Between its ribs, the thin ASA skin of a drone's wing would ripple in a gust. This member runs along the span and ties upper and lower skin together, 178 mm aft in a wing whose root chord runs from 10 to 505 mm. Distances along the span are from the aircraft's centre: it may start outside the root rib, which ends at 92 mm, and clear of the airspeed probe's cable, which in the left wing crosses its line at 116 mm, and must stop at the rib at 1,712 mm. On the way it crosses ribs of 2 mm at 276, 472, 668, 850, 990, 1,124, 1,320 and 1,516 mm, each notched 9 mm deep from the top and 3.2 mm wide. The clear height between the skins falls from about 43 to 30 mm. Neighbouring webs are 62 mm aft, as far as the rib at 1,320 mm, and 66 mm ahead, as far as the rib at 1,516 mm. Gusts reach 3.5 g and the cold -40 °C; 400 are needed a year.

The web only has to keep two skins at their distance, so it is rigid closed-cell foam, 3 mm thick. That is light, gives a bond line along both edges, and is soft enough lengthwise to follow the ASA as it shrinks. A laser cuts it from sheet in one piece, 1,586 mm long. The foam must therefore be free of PVC, a common core material that gives off hydrogen chloride under a laser.

Its edges follow the inside of both skins, less the glue, and take the lower height of the web's two faces, so it never holds the skins apart.

At each of the eight ribs a slot 2.4 mm wide is open at the bottom. It runs up to about 9 mm below the top edge, where it meets the rib's own notch. The two then cross at full height, and the web can be dropped in from above. What is left over each slot keeps it in one piece for handling.

The part in CadQuery (millimetres):

```python
"""Wing web B, drawn flat: X runs along the span from the aircraft's centre, Y up from the skins' parting plane, Z through the thickness.

In the formulas, y is the distance aft and z the height.
"""

import math
import cadquery as cq

GLUE = 0.15  # bond line under a skin
BOND = GLUE / 2
HALF_SPAN = 2000
KINK_X = 670
ROOT_EDGES, TIP_EDGES = (10, 505), (60, 370)
WING_WALL, EDGE_HALF = {1: 1, -1: 0.8}, 1.1
WING_FOIL = {1: (0.04, (0.14, 0.078), 0.42, 0.72, 0.128), -1: (0.02, (0.04, 0.028), 0.17, 0.35, 0.035)}
RIB_T = 2
INNER_RIBS, OUTER_RIBS, HINGE_RIBS = (276, 472, 668), (850, 990), (1124, 1320, 1516, 1712, 1908)
WING_WEBS = {112: HINGE_RIBS[2], 178: HINGE_RIBS[3], 240: HINGE_RIBS[1], 302: HINGE_RIBS[3], 368: HINGE_RIBS[0]}  # station: the rib that it ends on
WEB_ROOT, WEB_T, WEB_NOTCH = 125, 3, 9


def solve(function, low, high):
    """Where a rising function passes zero."""
    for _ in range(40):
        middle = (low + high) / 2
        low, high = (middle, high) if function(middle) < 0 else (low, middle)
    return middle


def foil_poles(foil, edges, side, inset=0):
    """Poles (y, z) of an aerofoil side's curved front, then the end of its flat at the trailing edge."""
    nose, (shoulder_y, shoulder_z), lead, flat, slope = foil
    front, chord = edges[0], edges[1] - edges[0]
    poles = [(front + inset, BOND), (front + inset, nose * chord - 0.55 * inset),
             (front + shoulder_y * chord + 0.3 * inset, shoulder_z * chord + EDGE_HALF - 1.15 * inset),
             *((y, EDGE_HALF - inset + slope * (edges[1] - y)) for y in (front + lead * chord, front + flat * chord, edges[1] - inset))]
    return [(y, side * z) for y, z in poles]


def foil_z(foil, edges, side, y, inset=0):
    *curve, end = foil_poles(foil, edges, side, inset)
    if y >= curve[-1][0]:
        return end[1] + side * foil[4] * (end[0] - y)
    point = lambda t, axis: sum(math.comb(4, k) * t ** k * (1 - t) ** (4 - k) * pole[axis] for k, pole in enumerate(curve))
    return point(solve(lambda t: point(t, 0) - y, 0, 1), 1)


def wing_edges(x):
    part = max(x - KINK_X, 0) / (HALF_SPAN - KINK_X)
    return tuple(root + part * (tip - root) for root, tip in zip(ROOT_EDGES, TIP_EDGES))


def wing_z(x, y, side, inset=0):
    return foil_z(WING_FOIL[side], wing_edges(x), side, y, inset)


SLOT = 0.1  # gap at the end rib; a crossed rib has twice that at each side

RIB_FIT = {side: wall + GLUE for side, wall in WING_WALL.items()}


def crossing(x, y):
    """The level at which a web's slot meets a rib's notch."""
    return wing_z(x, y, 1, RIB_FIT[1]) - WEB_NOTCH


k = 1

y, end = list(WING_WEBS.items())[k]
ribs = [x for x in INNER_RIBS + OUTER_RIBS + HINGE_RIBS if x < end]
stations = [WEB_ROOT, KINK_X, *(KINK_X + (end - RIB_T / 2 - SLOT - KINK_X) * step / 6 for step in range(1, 7))]
edge = lambda side: [(x, side * min(side * wing_z(x, y + dy, side, RIB_FIT[side]) for dy in (-WEB_T / 2, WEB_T / 2))) for x in stations]
strip = cq.Workplane("XY").polyline(edge(-1) + edge(1)[::-1]).close().extrude(WEB_T / 2, both=True)
for x in ribs:
    bottom, top = -40, crossing(x, y) + 2 * SLOT
    slot = (
        cq.Workplane("XY")
        .moveTo(x, (bottom + top) / 2)
        .rect(RIB_T + 4 * SLOT, top - bottom)
        .extrude(WEB_T, both=True)
    )
    strip = strip.cut(slot)

result = strip
```
